This disc joins a wafer aligner's spindle to the drum tube of its rotor. Heights are from the spindle's flange, in mm. The spindle centres it by a pilot of 30 diameter and 4 height, with four M3 screws at 0, 90, 180 and 270 degrees and a 3 mm dowel at 45 degrees, all on a 38 circle. The drum, 87 bore and 92 outside, stands on it from height 2 and is held by three radial M3 screws at height 6.5, at -12, 110 and 232 degrees. A sensor flag hangs below on two M2 screws, 39.5 out and 4 to either side of the zero line. Inside the drum a crossbar, 53 long, comes down to height 9. Air from the drum must pass down through the disc. A hand may load the rotor with 100 N at 84 from the axis. 300 a year.

The disc has to be thin in the middle, where the crossbar comes down, and thick at the rim, where screws enter from outside. It is turned from 6061 with a 4 mm web and a rim 10 mm high. The recess between them is 72 mm across, which clears the crossbar by over 9 mm at each end.

The rim's spigot has 0.06 mm of play in the drum, and a lip 2 mm high carries the tube. Spigot, recess and pilot bore are turned in one chucking, so the drum follows the spindle. The radial threads have 7.5 mm of rim to bite in.

The pilot alone centres the disc. The dowel sits in a radial slot, where it sets the angle and cannot fight the pilot. The hand's 8.4 N m comes to about 220 N on the outermost screw. Four 8 mm holes in the web, between screws and rim, let the air down.

The model, in CadQuery:

```python
"""Rotor flange."""

import math
import cadquery as cq


def polar(radius, angle):
    return radius * math.cos(math.radians(angle)), radius * math.sin(math.radians(angle))


def ring_of(circle, count, first=0):
    return [polar(circle / 2, first + k * 360 / count) for k in range(count)]


def grid(xs, ys):
    return [(x, y) for x in xs for y in ys]


def pair(pitch, middle=0):
    return middle - pitch / 2, middle + pitch / 2


PITCH = {2: 0.4, 2.5: 0.45, 3: 0.5, 4: 0.7, 5: 0.8, 6: 1, 8: 1.25}
CLEAR = {2: 2.4, 2.5: 2.9, 3: 3.4, 4: 4.5}
DOWEL = 3
PLAY = 0.04  # of the dowel across its slot
LEAD_IN = 0.4
DOWEL_SLOT = (3.6, DOWEL + PLAY)  # length, which points to the axis, and width
SPINDLE_PILOT = 30
SPINDLE_PCD = 38
SPINDLE_SCREWS, SPINDLE_DOWEL = ring_of(SPINDLE_PCD, 4), [polar(SPINDLE_PCD / 2, 45)]
FLANGE_H = 10
FLANGE_LIP = 2
FLANGE_WEB = 4
FLANGE_POCKET = 72
FLANGE_VENTS, VENT_D = ring_of(58, 4, 45), 8  # let the drum's air down through the web
HOME_FLAG_SCREWS = grid([39.5], pair(8))
DRUM_D = 92
DRUM_BORE = 87
FLANGE_PLAY = 0.06
DRUM_SCREW_Z, DRUM_SCREW_ANGLES = 4.5, (-12, 110, 232)


def turned(profile):
    """A piece of revolution about z, from (diameter, z) corners."""
    points = [(d / 2, z) for d, z in profile]
    return cq.Workplane("XZ").polyline(points).close().revolve(360, (0, 0), (0, 1))


def tapped(size, depth):
    """A blind thread, upward from z = 0; its core hole goes three pitches further."""
    core = size - PITCH[size]
    core_depth = depth + 3 * PITCH[size]
    tip = core_depth + core / 2 / math.tan(math.radians(59))
    return turned([(0, 0), (size, 0), (size, depth), (core, depth), (core, core_depth), (0, tip)])


FLANGE_PROFILE = [
    (SPINDLE_PILOT, 0), (DRUM_D, 0), (DRUM_D, FLANGE_LIP), (DRUM_BORE - FLANGE_PLAY, FLANGE_LIP), (DRUM_BORE - FLANGE_PLAY, FLANGE_H),
    (FLANGE_POCKET, FLANGE_H), (FLANGE_POCKET, FLANGE_WEB), (SPINDLE_PILOT, FLANGE_WEB),
]

inner, outer = cq.selectors.RadiusNthSelector(0), cq.selectors.RadiusNthSelector(-1)

flange = (
    turned(FLANGE_PROFILE)
    .faces("<Z").edges(inner).chamfer(0.5)
    .faces("<Z").edges(outer).chamfer(LEAD_IN)
    .faces(">Z").edges(outer).chamfer(0.8)
    .faces(">Z").edges(inner).chamfer(LEAD_IN)
)

web_holes = (
    cq.Workplane("XY")
    .pushPoints(SPINDLE_SCREWS).circle(CLEAR[3] / 2)
    .pushPoints(SPINDLE_DOWEL).slot2D(*DOWEL_SLOT, 45)  # the pilot centres the flange, and the dowel only clocks it
    .pushPoints(FLANGE_VENTS).circle(VENT_D / 2)
    .extrude(FLANGE_WEB)
)
flange = flange.cut(web_holes)

for angle in DRUM_SCREW_ANGLES:
    seat = cq.Plane(
        origin=(*polar(DRUM_BORE / 2, angle), FLANGE_LIP + DRUM_SCREW_Z),
        xDir=(0, 0, 1),
        normal=(*polar(1, angle), 0),
    )
    flange = flange.cut(cq.Workplane(seat).circle(3 / 2).extrude(-9))

for x, y in HOME_FLAG_SCREWS:
    flange = flange.cut(tapped(2, 5).translate((x, y, 0)))

result = flange
```
